Needed: 100 a year of the left rear motor arm for a folding racing quadcopter, used outdoors. Datum: pivot axis, arm underside z = 0; folded, the arm points along -x (forward); +y is inboard; mm.

- The body's round boss, 14 across, lies above, from z = 12.5 to 24.5, on a 1 mm friction ring with 7 bore. It has a socket 7 × 1.5 deep.
- An M3 screw comes down through the boss, ends at z = 2.2 and clamps with 335 N. One screwdriver must suffice.
- The arm swings 130° outward. The body offers two stop faces over the boss's height: a radial one 30° inboard of forward, from radius 7 to 12, and one from (7, -0.7) to (12, 1.75).
- Motor 87 from the pivot: M2 holes on a 12 × 16 cross, square with the craft when open; 4 N upward. A hand may add 12 N sideways.
- A floor plate lies 13 inboard when folded.
- Speed controller on top; its leads turn inboard between z = 6.5 and 12.5.

The body sits 12.5 mm up while the motor stays low, so the arm is a 4 mm blade with a hub 11.5 mm high; the friction ring fills the last millimetre. It is printed flat in ABS, beads along the blade, and the pivot bore is drilled.

- Blade and hub are 23.5 mm wide, which leaves 1.25 mm to the floor plate.
- A 6.7 mm spigot on the hub centres the ring and enters the boss.
- A T-slot in the hub traps a flanged M3 lock nut, so a screwdriver from above is enough. There are 3.5 mm of plastic over the flange.
- An upright tab, radii 7.5 to 11.75 mm, runs round the boss with 0.5 mm of gap. Its two ends meet the two stop faces 130° apart. A 12 N push puts 12 × 87 / 9.6 = 109 N on an end.
- A 5 mm rib ties the hub to the blade.
- Two arches hold the leads lengthwise, and a third turns them inboard.

The part in CadQuery (millimetres):

```python
"""Left rear arm. Pivot at the origin, underside on z = 0, folded along -x."""

import cadquery as cq
from math import cos, hypot, radians, sin, sqrt

REAR_PIVOT_X = 90
REAR_PIVOT_Y = 34.5
REAR_REACH = 87
REAR_OPEN = 130
EDGE = 0.4  # chamfer on bed edges and at the mouths of bores
PIVOT_BORE = 3.2
PLAY = 0.3  # between printed faces that slide
HEADROOM = 0.25  # one layer
RELIEF_W = 2.4  # strip across a bore in a bridged roof
ARM_W = 23.5
ARM_R = ARM_W / 2
ARM_T = 4
MOTOR_SMALL_PCD = 12  # the slots take the 12 x 16 M2 cross of an 1806 motor, either way round
MOTOR_LARGE_PCD = 16
PAD_HOLE = 6
PAD_WIDE_SLOT = 2.5  # printed slots close by 0.2 and must still pass an M2 screw
PAD_NARROW_SLOT = 2.3  # likewise
LOOP_W = 3.5
LOOP_H = 4
LOOP_WALL = 1.3
REAR_LOOP_ROUND = 0.5
LONG_LOOP = 14  # supply and signal leads
SHORT_LOOP = 9.5  # the three motor leads
SHORT_LOOP_FROM_PAD = 13.5
REAR_LOOP_X = 26
TURN_LOOP = 7.5  # leads the rear arm's wires in under the body
TURN_LOOP_X = 29.5
TURN_LOOP_Y = 8
HUB_TOP = 11.5
TAB_INNER_R = 7.5
RIB_L = 8
RIB_W = 5
RIB_H = 6
REAR_NUT_SEAT = 8
REAR_SLOT_ANGLE = 45  # the nut's slot opens under the body when folded, and forward beside it in flight
FRICTION_T = 1
SOCKET_D = 7  # also the friction washer's bore
SOCKET_DEPTH = 1.5
SPIGOT_H = FRICTION_T + SOCKET_DEPTH - HEADROOM
BODY_Z = HUB_TOP + FRICTION_T
BODY_H = 12
BODY_TOP = BODY_Z + BODY_H
SHOULDER_ANGLE = 30  # face that stops the folded rear arm
TAIL_X = 102
TAIL_W = 65.5
TAIL_Y = TAIL_W / 2
TAIL_ANGLE = 26  # face that stops the open rear arm
NUT_TRAP_AF = 5.7
FLANGE_D = 8  # of a pivot nut
FLANGE_T = 1
PIVOT_NUT_H = 4.5


def polar(radius, angle, centre=(0, 0)):
    return (centre[0] + radius * cos(radians(angle)), centre[1] + radius * sin(radians(angle)))


def both_sides(points):
    """A closed outline from its half on +y."""
    return [(x, -y) for x, y in points] + list(points)[::-1]


def tail_face(radius):
    """Where the body's left tail face crosses this radius, seen from the rear pivot."""
    corner = (TAIL_X - REAR_PIVOT_X, REAR_PIVOT_Y - TAIL_Y)
    along = corner[0] * cos(radians(TAIL_ANGLE)) + corner[1] * sin(radians(TAIL_ANGLE))
    return polar(sqrt(radius**2 - hypot(*corner) ** 2 + along**2) - along, TAIL_ANGLE, corner)


def motor_pad(angle):
    """The centre hole and four slots of a motor pad, whose flat underside seats the screws; the wide pair lies at this angle."""
    pad = cq.Workplane("XY").circle(PAD_HOLE / 2).extrude(ARM_T)
    for turn, width in ((0, PAD_WIDE_SLOT), (90, PAD_NARROW_SLOT)):
        pad = pad.union(
            cq.Workplane("XY")
            .polarArray((MOTOR_SMALL_PCD + MOTOR_LARGE_PCD) / 4, angle + turn, 360, 2)
            .slot2D((MOTOR_LARGE_PCD - MOTOR_SMALL_PCD) / 2 + width, width)
            .extrude(ARM_T)
        )
    return pad


def roofed_pocket(outline, depth):
    """A pocket under a roof on z = 0. A strip across the bore lies a layer higher, so that the roof bridges without support."""
    pocket = cq.Workplane("XY").add(outline).toPending().extrude(-depth)
    strip = (
        cq.Workplane("XY").add(outline).toPending().extrude(HEADROOM)
        .intersect(cq.Workplane("XY").box(RELIEF_W, ARM_W, 4 * HEADROOM))
    )
    return pocket.union(strip)


def nut_slot(length):
    """What is cut for a pivot nut, which slides in from +x and bears on z = 0; both lanes widen toward the mouth."""
    def lane(width):
        return both_sides([(0, width / 2), (width / 2, width / 2), (length, width / 2 + EDGE)])

    flange_w = FLANGE_D + PLAY
    flange = (
        cq.Workplane("XY")
        .polyline(lane(flange_w))
        .threePointArc((-flange_w / 2, 0), (0, -flange_w / 2))
        .close()
    )
    nut_depth = PIVOT_NUT_H + HEADROOM
    hexagon = cq.Workplane("XY").polygon(6, NUT_TRAP_AF / cos(radians(30))).extrude(-nut_depth)  # holds the flats
    nut_lane = cq.Workplane("XY").polyline(lane(NUT_TRAP_AF)).close().extrude(-nut_depth)
    return roofed_pocket(flange.val(), FLANGE_T + HEADROOM).union(hexagon.union(nut_lane))


def fold_spigot():
    """Stands on a fold's lower face, z = 0."""
    return (
        cq.Workplane("XY")
        .circle((SOCKET_D - PLAY) / 2)
        .extrude(SPIGOT_H)
        .faces(">Z").edges().chamfer(EDGE)
    )


def cable_loop(span, rounding):
    """An arch across y that stands on z = 0."""
    return (
        cq.Workplane("YZ")
        .workplane(offset=-LOOP_W / 2)
        .ellipse(span / 2, LOOP_H)
        .ellipse(span / 2 - LOOP_WALL, LOOP_H - LOOP_WALL)
        .extrude(LOOP_W)
        .faces("|X").edges()
        .filter(lambda e: e.BoundingBox().zmax > LOOP_H - LOOP_WALL / 2)
        .fillet(rounding)
        .intersect(cq.Workplane("XY").box(2 * LOOP_W, 2 * span, 2 * LOOP_H, centered=(True, True, False)))
    )


loops = {REAR_LOOP_X: cable_loop(LONG_LOOP, REAR_LOOP_ROUND), REAR_REACH - SHORT_LOOP_FROM_PAD: cable_loop(SHORT_LOOP, REAR_LOOP_ROUND)}
turn_loop = cable_loop(TURN_LOOP, REAR_LOOP_ROUND)
pad = motor_pad(90 - REAR_OPEN)  # the motor's cross is square with the body when the arm is open
spigot, slot = fold_spigot(), nut_slot(ARM_R)
shoulder = 180 - SHOULDER_ANGLE
folded = cq.Location(cq.Vector(0, 0, 0), cq.Vector(0, 0, 1), -REAR_OPEN)
tip_in, tip_out = (
    (folded * cq.Location(cq.Vector(*tail_face(r), 0))).toTuple()[0][:2] for r in (TAB_INNER_R, ARM_R)
)

arm = (
    cq.Workplane("XY")
    .center(-REAR_REACH / 2, 0)
    .slot2D(REAR_REACH + ARM_W, ARM_W)
    .extrude(ARM_T)
    .union(cq.Workplane("XY").circle(ARM_R).extrude(HUB_TOP))
    .faces("<Z").edges().chamfer(EDGE)
)

# stop tab: one end meets the shoulder, the other the tail
tab = (
    cq.Workplane("XY", origin=(0, 0, HUB_TOP))
    .moveTo(*polar(TAB_INNER_R, shoulder))
    .lineTo(*polar(ARM_R, shoulder))
    .threePointArc((-ARM_R, 0), tip_out)
    .lineTo(*tip_in)
    .threePointArc((-TAB_INNER_R, 0), polar(TAB_INNER_R, shoulder))
    .close()
    .extrude(BODY_TOP - HUB_TOP)
)

# rib from the hub down to the blade
rib = (
    cq.Workplane("XZ")
    .workplane(offset=-RIB_W / 2)
    .polyline([(-ARM_R - RIB_L, ARM_T), (-TAB_INNER_R, ARM_T), (-TAB_INNER_R, ARM_T + RIB_H), (-ARM_R, ARM_T + RIB_H)])
    .close()
    .extrude(RIB_W)
)

arm = (
    arm.union(tab)
    .union(rib)
    .cut(pad.translate((-REAR_REACH, 0, 0)))
    .union(spigot.translate((0, 0, HUB_TOP)))
    .copyWorkplane(cq.Workplane("XY", origin=(0, 0, HUB_TOP + SPIGOT_H)))
    .cskHole(PIVOT_BORE, PIVOT_BORE + 2 * EDGE, 90)
    .cut(slot.rotate((0, 0, 0), (0, 0, 1), REAR_SLOT_ANGLE).translate((0, 0, REAR_NUT_SEAT)))
)
for x, loop in loops.items():
    arm = arm.union(loop.translate((-x, 0, ARM_T)))
arm = arm.union(turn_loop.rotate((0, 0, 0), (0, 0, 1), 90).translate((-TURN_LOOP_X, TURN_LOOP_Y, ARM_T)))

result = arm
```
